One shaft joins a mower's front bumper beam to its chassis. The beam slides back 7 mm on it in a collision and rocks 5° each way over bumps, thousands of times a season.

Measure from the rear face of the beam's aluminium neck plate, rearward positive. The shaft is fixed in the plate, in a reamed 11.00 mm hole that runs forward to -15.5. It slides in two PTFE-lined bushes on the chassis, 12 mm bore and 12 mm long. With the beam at rest, their outer faces lie at 11 and 116.9. A rubber ring round the shaft, between plate and front bush, takes head-on blows. The next part behind is at 129, and the shaft must still miss it after the 7 mm slide.

Worst load: 80 N pushing rearward on the beam's end, 131 mm to one side. Separate stops set the beam's rest position, but it must not come off before they are fitted, or if they fail. A rubber bellows keeps out water but not damp.

80 N at 131 mm bends the shaft with 10.5 N m. At its thinnest loaded section, the 11 mm seat, that gives 10,500 / (π x 11³ / 32) = 80 MPa, which stainless 303 carries easily. It also turns well and does not rust in the damp.

The journal is ground to 11.96 mm, a play of 0.04 in the bushes, because the PTFE lining wears quickly on a rough shaft. The nose is ground to 11.03 mm and pressed 15.5 mm deep into the plate, up to the shoulder where the diameter changes. The shoulder sets the depth. A chamfer leads the nose in.

Behind the rear bush, at 117.4, is a groove for a standard 12 mm circlip. It sits 0.5 mm clear of the bush, so that the stops act first, and keeps the beam on without them. The shaft ends at 120.5, so after the slide it reaches 127.5 and misses the part behind by 1.5 mm.

The part in CadQuery (millimetres):

```python
"""Pivot shaft. z runs rearward from the neck plate, into which its nose is pressed up to the shoulder."""

import cadquery as cq

NECK_FRONT = -170
BELLOWS_T = 1.6
NECK_PLATE_T = 3.5
NECK_HUB_L = 12
PLATE_Y = NECK_FRONT + BELLOWS_T + NECK_PLATE_T  # rear face of the neck plate
PIVOT_D, PIVOT_PLAY, PIVOT_SEAT_D, PIVOT_PRESS = 12, 0.04, 11, 0.03
BUSH_T = 1
BUSH_REAR = -49


def half_section(points, on="XZ"):
    """The (radius, height) section of a round piece."""
    return cq.Workplane(on).polyline(points).close()


PIVOT_NOSE, PIVOT_GROOVE = NECK_PLATE_T + NECK_HUB_L, BUSH_REAR + BUSH_T + 0.5 - PLATE_Y
PIVOT_R, PIVOT_SEAT_R, PIVOT_L = (PIVOT_D - PIVOT_PLAY) / 2, (PIVOT_SEAT_D + PIVOT_PRESS) / 2, PIVOT_GROOVE + 3.1

shaft = half_section([(0, -PIVOT_NOSE), (PIVOT_SEAT_R - 0.5, -PIVOT_NOSE), (PIVOT_SEAT_R, 1.5 - PIVOT_NOSE), (PIVOT_SEAT_R, 0), (PIVOT_R, 0),
                      (PIVOT_R, PIVOT_GROOVE), (5.75, PIVOT_GROOVE), (5.75, PIVOT_GROOVE + 1.1), (PIVOT_R, PIVOT_GROOVE + 1.1),
                      (PIVOT_R, PIVOT_L - 0.5), (PIVOT_R - 0.5, PIVOT_L), (0, PIVOT_L)]).revolve(360, (0, 0, 0), (0, 1, 0))

result = shaft
```
